We need the two end walls of a welded, four-sided robot pedestal, 800 a year. Each stands between a foot plate and a top plate that are 652 mm apart, and leans 6 degrees inward toward the top. It fits between two side walls that lean the same way: the gap between them is 394 mm at the top and 531 mm at the foot. The side walls cover this wall's slanting edges. No cables pass here. With the arm stretched out over this wall and its drive at peak torque, the wall carries about 23 kN down its length. It stands indoors near weld spatter.

This is a flat trapezium, so I laser cut it from S235 plate, which welds without preheating. Nothing needs bending or drilling.

The plate is 8 mm thick. At its narrow top the load gives 23,000 / (394 x 8) = 7 MPa. Buckling of a plate held along both edges would start near 3.6 x 210,000 x (8 / 531)^2 = 170 MPa, so the wall is far from either limit.

The top edge is 393.8 mm, which leaves 0.2 mm of play between the sides, small enough for a fillet weld. The slanted height is 654.8 mm: at 6 degrees, and with the plate's own thickness tilted, that fills the 652 mm between the plates. The foot edge comes out at 530.7 mm. Edges stay as cut, since the side walls and welds cover them. Paint follows after welding.

The model, in CadQuery:

```python
"""Pedestal end."""

import math
import cadquery as cq


def polar(radius, angle):
    return radius * math.cos(math.radians(angle)), radius * math.sin(math.radians(angle))


PEDESTAL_H = 700
PEDESTAL_TOP = (520, 480, 28)
PEDESTAL_FOOT = (760, 720, 20)
PEDESTAL_NECK, PEDESTAL_FLARE, PEDESTAL_WALL = (400, 394), 6, 8  # inside at the top; degrees; plate. The weld seams, 5 wide, pass between the bolts that hold the robot's base on the top plate
WALL_SLANT = (PEDESTAL_H - PEDESTAL_TOP[2] - PEDESTAL_FOOT[2] - PEDESTAL_WALL * polar(1, PEDESTAL_FLARE)[1]) / polar(1, PEDESTAL_FLARE)[0]


def wall_corners(top):
    foot = top / 2 + WALL_SLANT * polar(1, PEDESTAL_FLARE)[1]
    return [(-foot, 0), (foot, 0), (top / 2, WALL_SLANT), (-top / 2, WALL_SLANT)]


top = PEDESTAL_NECK[1] - 0.2

result = cq.Workplane("XY").polyline(wall_corners(top)).close().extrude(PEDESTAL_WALL)
```
